Dust and fingers must be kept out of the gap at the top of a camera column, where a 163 by 129.2 mm tube slides up out of a fixed one. The fixed tube measures 194 by 177.3 mm, with a sheet strap round it that reaches 197.4 by 180.3 mm, and has M4 threads in its top at (±84, ±83.9) from the common axis. The moving tube has a guide rail on front and back, 15 mm wide and 8 mm proud, at x −22 in front and +22 behind. Each side has a channel 78 mm wide whose floor lies at x ±68.1, and a belt 16 mm wide runs along the middle of it, between x ±78.3 and ±81.1, on 46 mm long axles that this part must pass when it is fitted from above. Felt strips 5 mm thick must be held against front and back. A hex key has to reach belt screws below at (±85.9, 0). There is no load beyond knocks. Yearly need: 100.

One flat ring does the job, with a closing plate under each belt way. It is laser-cut from 9.53 mm 6061-T6, because the window's outline is too involved to mill quickly and the laser follows it in one pass.

The window stays 1 mm off the moving tube all round. On each side two tongues reach into the channel, to 1 mm from its floor, and leave 48 mm between them for the belt axles. At front and back the window widens by pockets for the felt, which jog round the guide rails. The felt is glued in flush with the top and presses 0.6 mm into the tube's face.

The ring alone does not keep fingers or dust out of the belt ways. Each is a hole 48 by 14.4 mm, with 16 mm free on either side of the belt, and a finger would go in beside the moving tube. So a plate closes each from below, held by two countersunk M3 x 12 screws through the tongues. The plates are pieces of their own, asked of the column's designer, two to a collar: 3 mm aluminium, 74 by 15 mm with 2 mm corners, a notch 18 mm wide and 7 mm deep in the outer edge for the belt, and two M3 threads 62 mm apart, 6.5 mm from the inner edge. The widest gaps left are 1.4 mm, at the channel's floor and at the belt's back. Under the collar, the plates take no room from a finger below the axles as these come down.

With the moving tube raised and propped, so that it cannot sink onto the hands, the collar is lowered past the axles and held short of its seat. The plates are slipped in upright behind the belts, which stay taut and leave them 10 mm, then turned level and screwed up to the tongues. They come off the same way.

The outside matches the strap, so the collar covers the strap's upper edge. Four countersunk M4 screws leave the top flat. Two 4.5 mm holes let the key through, so the belts can be tensioned with the collar in place. All ten holes are drilled after the laser has cut the window and the outside: they are narrower than half the plate's thickness, and those for the key leave a wall of only 1.1 mm to the window. The ring is tumbled to take off the laser's burr, then anodised.

The model, in FreeCAD:

```python
"""Fixed collar. It covers the band's upper edge."""

import FreeCAD as App
import Part
from FreeCAD import Vector

CLEARANCE = {3: 3.4, 4: 4.5, 5: 5.5, 6: 6.6, 8: 9.0}  # ISO 273, medium
FLAT_HEAD = 2.24  # ISO 10642: head over thread
GAUGE_16 = 1.52
PLATE_6 = 6.35
PLATE_10 = 9.53
BEND_R = 2
FIXED_INSIDE = 158.2
GUIDE_H, GUIDE_SEAT = 16, 1.5
MIDDLE_DEPTH = FIXED_INSIDE - 2 * (GUIDE_H - GUIDE_SEAT)
FIXED, MIDDLE = (194, FIXED_INSIDE + 2 * PLATE_10, 593), (163, MIDDLE_DEPTH, 628)
CHANNEL_W = {MIDDLE: 78}
COLLAR_SCREW_X = 84
CLOSING_SCREW = (76, 31)  # in the middle of each tongue
COLLAR_GAP = 1
FELT_W = 5
FELT_R = 2
FELT_INSET = 15
FELT_SQUEEZE = 0.6
FELT_PLAY = 0.5
BAND_PLAY = 0.2
GUIDE_X = 22
GUIDE_W = 15
GUIDE_T = 9.5
IDLER_D = 22.65
IDLER_AXLE_L = 46
STAGE_BELT_T = 1.65
ANCHOR_X = FIXED[0] / 2 - PLATE_6 - PLATE_10
MIDDLE_CHANNEL_X = ANCHOR_X - STAGE_BELT_T - IDLER_D / 2


def pair(half, middle=0):
    return (middle - half, middle + half)


def grid(xs, ys, z):
    return [Vector(x, y, z) for x in xs for y in ys]


def twice(places):
    """These places, and the same half a turn about Z."""
    return places + [Vector(-p.x, -p.y, p.z) for p in places]


def drill(shape, places, d, depth):
    return shape.cut([Part.makeCylinder(d / 2, depth, p - Vector(0, 0, depth)) for p in places])


def sink(shape, places, d, mouth):
    depth = (mouth - d) / 2
    return shape.cut([Part.makeCone(d / 2, mouth / 2, depth, p - Vector(0, 0, depth)) for p in places])


def clear(shape, places, size, depth):
    return drill(shape, places, CLEARANCE[size], depth)


def countersink(shape, places, size, depth):
    shape = clear(shape, places, size, depth)
    return sink(shape, places, CLEARANCE[size], FLAT_HEAD * size)


def block(length, width, x=0, y=0):
    """As thick as the collar, centred on x, y."""
    return Part.makeBox(length, width, PLATE_10, Vector(x - length / 2, y - width / 2, 0))


def round_corners(shape, radius):
    return shape.makeFillet(radius, [e for e in shape.Edges if e.BoundBox.ZLength > PLATE_10 / 2])


def rounded(length, width, radius, x=0, y=0):
    return round_corners(block(length, width, x, y), radius)


def collar_holes(z):
    return grid(pair(COLLAR_SCREW_X), [(PLATE_10 - FIXED[1]) / 2], z)


def felt_room(stage, guide_x):
    """For a wiper: a strip along the stage's back, with a jog round the guide rail."""
    face, margin = stage[1] / 2 - FELT_SQUEEZE, FELT_PLAY + FELT_W
    strip = rounded(stage[0] - 2 * FELT_INSET, 2 * FELT_W, FELT_R, 0, face)
    jog = rounded(GUIDE_W + 2 * margin, 2 * (FELT_SQUEEZE + GUIDE_T - GUIDE_SEAT + margin), FELT_R, guide_x, face)
    return strip.fuse(jog).removeSplitter()


def collar_window(stage, guide_x, channel_x, belt_way):
    """Round a stage and its two wipers. Tongues close the stage's channels, but for the belt's way."""
    width, span = stage[0] + 2 * COLLAR_GAP, CHANNEL_W[stage] - 2 * COLLAR_GAP
    window = block(width, stage[1] + 2 * COLLAR_GAP)
    for x in pair(width / 2):
        tongues = block(stage[0] - 2 * channel_x, span, x).cut(block(2 * width, belt_way))
        window = window.cut(tongues)
    window = round_corners(window, FELT_R)
    room = felt_room(stage, guide_x)
    opposite = room.rotated(Vector(0, 0, 0), Vector(0, 0, 1), 180)
    return window.multiFuse([room, opposite]).removeSplitter()


piece = rounded(FIXED[0] + 2 * (BAND_PLAY + GAUGE_16), FIXED[1] + 2 * GAUGE_16, BEND_R + GAUGE_16)
piece = piece.cut(collar_window(MIDDLE, GUIDE_X, MIDDLE_CHANNEL_X, IDLER_AXLE_L + 2 * COLLAR_GAP))
piece = countersink(piece, twice(collar_holes(PLATE_10)), 4, PLATE_10)
piece = countersink(piece, grid(*map(pair, CLOSING_SCREW), PLATE_10), 3, PLATE_10)  # for the plates that close the belt ways from below
piece = clear(piece, grid(pair(ANCHOR_X + PLATE_10 / 2), [0], PLATE_10), 4, PLATE_10)  # for the key that tensions the belts

result = piece.removeSplitter()
Part.show(result)
```
